A strain wave reducer's flexible gear stands still and takes the reaction torque. Heights z start at the mounting face.
- The mating ring turns once per 101 input turns: 202 inward teeth, pitch radius 17.68 mm, 0.34 mm thick, flanks 25° and R4, z 20.5 to 27.5.
- An oval bearing, 34 mm outside, centred at z 23.7, lifts and drops the wall 0.18 mm twice per input turn; 3,500 rpm mean.
- Held at z 4 to 6.4 in a 69.98 mm bore, with a 53 × 1.5 O-ring on each face. On a 64 mm circle: eight M3 bolts from 22.5°, four M3 screws from 45°, two 2 mm dowels at 0° and 180°.
- Passes a 36 mm bore from z 7, round a 31 mm hub ending at z 16; stays below z 27.5.
- Torque 7.8 N m rated, 28 peak, 54 momentary; no backlash.
- 2,000 a year.

A ratio of 101 against 202 teeth means 200 teeth here. The wall flexes 7,000 times a minute, ten million times in a day, so endurance governs. I use 42CrMo4, forged, tempered to 38 HRC, turned and fine shot peened.

The part is a hat: a rim for the bolts, a 0.20 mm diaphragm and a 0.22 mm tube. A thicker tube would bend at higher stress. This one carries 54 N m at 54,000 / (2π × 17.1² × 0.22) = 134 MPa. The diaphragm lies flush with the rim's toothed-side face, where a turning tool reaches it, and radii ease the knee.

The pitch radius is 17.48 mm, 0.20 below the ring's. The tube cones and lifts about 0.21 mm at its mouth, so the flanks preload there and take out the play. Teeth 0.21 mm thick leave wide, round roots. They are broached while the wall is still thick; the tube is turned thin afterwards.

The part in CadQuery (millimetres):

```python
"""Flexspline."""

from math import asin, cos, radians, sin
import cadquery as cq

PILOT_PLAY = 0.02  # the rim's play in its bore, on the diameter
SKIRT_GRIP = 0.02  # the bore that holds the rim is this much under OUTER_D
WAVE_GRIP = 0.01  # push fit of the flexible bearing in the flexspline
LEAD_IN = 0.4
EDGE = 0.2
BOLT_HOLE_D = 3.5
DOWELS = 2
DOWEL_HOLE_D = 2.1
FLEX_TEETH = 200
FLEX_PITCH_R, FLEX_TOOTH = 17.48, 0.21  # thinner than its gap, for wide roots
PRESSURE_ANGLE, FLANK_R, TIP_ARC_R = 25, 4, 0.25
ADDENDUM, TIP_ARC_START = 0.12, 0.065  # over the pitch circle
BROACH_STOCK = 0.05  # the broaches cut the tips too
FLEX_BLANK_R = FLEX_PITCH_R + ADDENDUM + BROACH_STOCK
FLANGE_PCD, FLANGE_HOLES, FLANGE_START = 64, 8, 22.5
OUTER_D = 70
SCREWS, SCREW_START = 4, 45
RIM_Z, RIM_TOP, RIM_BORE = 4, 6.4, 51
FLEX_BORE, FLEX_WALL, DIAPHRAGM, FLEX_KNEE_R = 34, 0.22, 0.2, 1
BAND_RUNOUT_Z, BAND_Z, FLEX_TOP = 18, 19.5, 27
MOUTH_LEAD, MOUTH_LEAD_LENGTH = 0.1, 0.3
FLEX_BORE_R = (FLEX_BORE - WAVE_GRIP) / 2
FLEX_RIM_R = (OUTER_D - SKIRT_GRIP - PILOT_PLAY) / 2


def section(corners):
    """Half section to revolve. A corner is (r, z), or (r, z, c): a chamfer c, or a fillet if c is negative."""
    points = [corner[:2] for corner in corners]
    sketch = cq.Sketch().polygon(points + points[:1])
    for r, z, c in (corner for corner in corners if len(corner) == 3):
        sketch.reset().vertices(cq.selectors.NearestToPointSelector((r, z, 0)))
        if c > 0:
            sketch.chamfer(c)
        else:
            sketch.fillet(-c)
    return sketch.reset()


def tooth_edges(teeth, pitch_r, thickness):
    """Edges round a wheel with a tooth on +x; the teeth point outward."""
    slope = radians(PRESSURE_ANGLE)
    foot, blend = (asin(sin(slope) + height / FLANK_R) for height in (-ADDENDUM, TIP_ARC_START))
    tip = asin(sin(blend) + (ADDENDUM - TIP_ARC_START) / TIP_ARC_R)

    def along(start, radius, a, b):
        """Where an arc arrives as its pressure angle goes from a to b."""
        return start + cq.Vector(sin(b) - sin(a), cos(b) - cos(a), 0) * radius

    def mirrored(point):
        return cq.Vector(point.x, -point.y, 0)

    def turned(edge, k):
        """The edge, k teeth further round."""
        return edge.rotate(cq.Vector(0, 0, 0), cq.Vector(0, 0, 1), 360 * k / teeth)

    pitch_point = cq.Vector(pitch_r, thickness / 2, 0)
    low, high = (along(pitch_point, FLANK_R, slope, angle) for angle in (foot, blend))
    middle, corner = (along(high, TIP_ARC_R, blend, angle) for angle in ((blend + tip) / 2, tip))

    rise = cq.Edge.makeThreePointArc(mirrored(low), mirrored(pitch_point), mirrored(high))
    flank = cq.Edge.makeThreePointArc(high, pitch_point, low)
    tooth = [
        rise,
        cq.Edge.makeThreePointArc(mirrored(high), mirrored(middle), mirrored(corner)),
        cq.Edge.makeLine(mirrored(corner), corner),
        cq.Edge.makeThreePointArc(corner, middle, high),
        flank,
        cq.Edge.makeTangentArc(low, flank.tangentAt(1), turned(rise, 1).startPoint()),
    ]
    return [turned(edge, k) for k in range(teeth) for edge in tooth]


def flexspline_teeth():
    return cq.Wire.assembleEdges(tooth_edges(FLEX_TEETH, FLEX_PITCH_R, FLEX_TOOTH))


# The oval bearing springs the toothed end by 0.18 mm and into mesh; drawn round as it is made
# The diaphragm lies flush with the rim's inner face, where a turning tool reaches it
bore, tube, back = FLEX_BORE_R, FLEX_BORE_R + FLEX_WALL, RIM_TOP - DIAPHRAGM
wheel = flexspline_teeth()
hat = cq.Workplane("XZ").placeSketch(section([
    (RIM_BORE / 2, RIM_Z, EDGE), (FLEX_RIM_R, RIM_Z, LEAD_IN), (FLEX_RIM_R, RIM_TOP, EDGE), (tube, RIM_TOP, -FLEX_KNEE_R),
    (tube, BAND_RUNOUT_Z), (FLEX_BLANK_R, BAND_Z), (FLEX_BLANK_R, FLEX_TOP, EDGE), (bore + MOUTH_LEAD, FLEX_TOP),
    (bore, FLEX_TOP - MOUTH_LEAD_LENGTH), (bore, back, -FLEX_KNEE_R - FLEX_WALL), (RIM_BORE / 2, back, -FLEX_KNEE_R),
])).revolve(360, (0, 0, 0), (0, 1, 0))
holes = (
    cq.Workplane("XY")
    .polarArray(FLANGE_PCD / 2, FLANGE_START, 360, FLANGE_HOLES).circle(BOLT_HOLE_D / 2)
    .polarArray(FLANGE_PCD / 2, SCREW_START, 360, SCREWS).circle(BOLT_HOLE_D / 2)
    .polarArray(FLANGE_PCD / 2, 0, 360, DOWELS).circle(DOWEL_HOLE_D / 2)
    .extrude(FLEX_TOP)
)
gaps = (
    cq.Workplane("XY")
    .circle(FLEX_BLANK_R + 1)
    .newObject([wheel]).toPending()
    .extrude(FLEX_TOP)
    .translate((0, 0, BAND_RUNOUT_Z))
)

result = hat.cut(holes).cut(gaps)
```
